A phenolic hand knob has to drive a steel lead screw, and it needs a metal core for that. The knob is moulded round the core. It is 24 mm thick on its axis, and its boss starts at 34 mm diameter.

The screw ends in a spigot, 7.85 mm in diameter and 14 mm long, above a 12 mm shoulder. In its side, 6.5 mm above the shoulder, is a 4.3 mm hole for a 4 mm dog point; its floor is 1 mm from the axis. The core sits on the shoulder.

Its lower face is also the end stop for a carrier that climbs the screw; the carrier's slot is 12.5 mm wide. The knob itself should stay at least 12 mm above that face.

Allow for 6 N m both ways, nearly twice a normal hand's torque, and for an upward pull. The knob must come off for repair. Quantity: 3,000 yearly.

The core has two jobs, gripping plastic and gripping steel, so it has two ends. It is turned from free-cutting 11SMnPb30 and zinc plated.

The lower end is 20 mm in diameter and 16 mm long. Its face overlaps the 12.5 mm slot by over 3 mm on each side, so it stops the carrier. The 8 mm bore is 16 mm deep, 2 mm more than the spigot, so the face seats on the screw's shoulder. An M6 dog-point set screw enters 6.5 mm above that face through 6 mm of wall. The dog carries 6 N m at about 4 mm radius: 1.5 kN, or 120 MPa in shear. It stands in a hole, so it also takes an upward pull, and it unscrews for repair.

The upper end is a 16 mm stub, 13 mm long, knurled against turning. Its first 4 mm are necked to 13 mm, where the plastic locks it lengthways.

CAD program (FreeCAD, mm):

```python
"""Knob hub. Z = 0 is the foot of the stub; the face on the screw's shoulder is at Z = -16."""

import FreeCAD as App
import Part
from FreeCAD import Vector

CHAMFER = 0.5
SPIGOT_D = 8
HUB_D = 20
HUB_L = 16
SET_SCREW = 6
SET_AT = 6.5
STUB_D, STUB_L, STUB_NECK, HUB_BORE_L = 16, 13, 13, 16  # moulded in
BOSS_H = 4

# Its stub is knurled and necked to key the moulding
hub = Part.makeCylinder(HUB_D / 2, HUB_L, Vector(0, 0, -HUB_L))
neck = Part.makeCylinder(STUB_NECK / 2, BOSS_H)
stub = Part.makeCylinder(STUB_D / 2, STUB_L - BOSS_H, Vector(0, 0, BOSS_H))
hub = hub.fuse(neck).fuse(stub)

end_edges = [
    e for e in hub.Edges if round(e.CenterOfMass.z, 4) in (-HUB_L, STUB_L)
]
hub = hub.makeChamfer(CHAMFER, end_edges)

bore = Part.makeCylinder(SPIGOT_D / 2, HUB_BORE_L, Vector(0, 0, -HUB_L))
hub = hub.cut(bore)

set_screw = Part.makeCylinder(
    SET_SCREW / 2, HUB_D, Vector(0, 0, SET_AT - HUB_L), Vector(1, 0, 0)
)

result = hub.cut(set_screw)
Part.show(result)
```
